A wafer robot keeps its blade straight with a toothed belt inside the forearm, 6 mm wide with round teeth at 2 mm pitch, which runs from a 48-tooth pulley at the wrist to one at the elbow that must give 2:1 and stand still while the forearm swings 232° round it. The elbow's pulley sits on a fixed steel post of 6.02 mm diameter; measured up from the post's 7.9 mm shoulder, the post ends at 8 mm, the belt runs from 1.5 to 7.5 mm, the forearm's cover lies at 10 mm, and the pocket round the post has a radius of 14.5 mm. A blade caught at its tip while the drawn-back arm swings puts 1.9 N·m on the pulley, the arm works in clean air close to bare wafers, so wear dust is unwelcome, and 20 are needed a year.

For 2:1 against 48 teeth the pulley needs 24, which makes it 14.8 mm over the teeth. At 20 a year I don't want a special cutter. The tooth gaps are 24 holes of 1.2 mm, drilled into the end of a 6061 bar; turning the outside then opens them into round grooves 0.76 mm deep. The aluminium stays bare, so whether the belt wears it into dust is to be tested.

The bore is reamed to 6 mm and pressed on the 6.02 mm post, so there is no key or set screw to work loose. The worst torque asks for 633 N at the bore (1900 N·mm / 3 mm). Spread over 151 mm² of contact, that is 4.2 MPa.

The pulley is 9 mm high, and its teeth end flush with the post. Its lowest millimetre is a flange of 18 mm diameter, which rests on the post's shoulder and keeps the belt from sinking to the forearm's floor. The teeth above are 7 mm long and leave the belt 0.5 mm on each side. With that flange alone nothing would keep the belt from climbing, for the wrist's pulley has no flange either: 2.5 mm up it would rub on the forearm's cover and make dust. So the pulley has an upper flange too, a 6061 disc of 18 mm diameter and 1 mm thickness with the same bore, bonded to its end once the teeth are cut; that leaves 1 mm to the cover. The belt is laid between the flanges first, then slipped down over the wrist's pulley.

The model, in OpenSCAD:

```openscad
// Elbow pulley. The post's shoulder, from which the brief measures, lies at z = 255.

$fn = 96;

ARM_PITCH = 2;
ARM_TEETH = [48, 24];
BALL_BORE = 6;
FOREARM_TEETH_ZS = [256, 263];

eps = 0.01;

module disc(d, z0, z1) {
    translate([0, 0, z0])
        cylinder(d = d, h = z1 - z0);
}

// Over the teeth of a round-tooth belt pulley.
function pulley_radius(teeth, pitch) = teeth * pitch / (2 * PI) - 0.127 * pitch;

// A pulley's tooth gaps.
module tooth_gaps(teeth, pitch) {
    for (k = [0 : teeth - 1])
        rotate(360 * k / teeth)
            translate([pulley_radius(teeth, pitch) - 0.08 * pitch, 0])
                circle(d = 0.6 * pitch);
}

module pulley_teeth(teeth, pitch, z0, z1) {
    translate([0, 0, z0])
        linear_extrude(z1 - z0)
            difference() {
                circle(pulley_radius(teeth, pitch));
                tooth_gaps(teeth, pitch);
            }
}

low = FOREARM_TEETH_ZS[0];
top = FOREARM_TEETH_ZS[1];

difference() {
    union() {
        pulley_teeth(ARM_TEETH[1], ARM_PITCH, low, top);
        disc(18, low - 1, low);
        disc(18, top, top + 1);  // bonded on once the teeth are cut
    }
    disc(BALL_BORE, low - 1 - eps, top + 1 + eps);
}
```
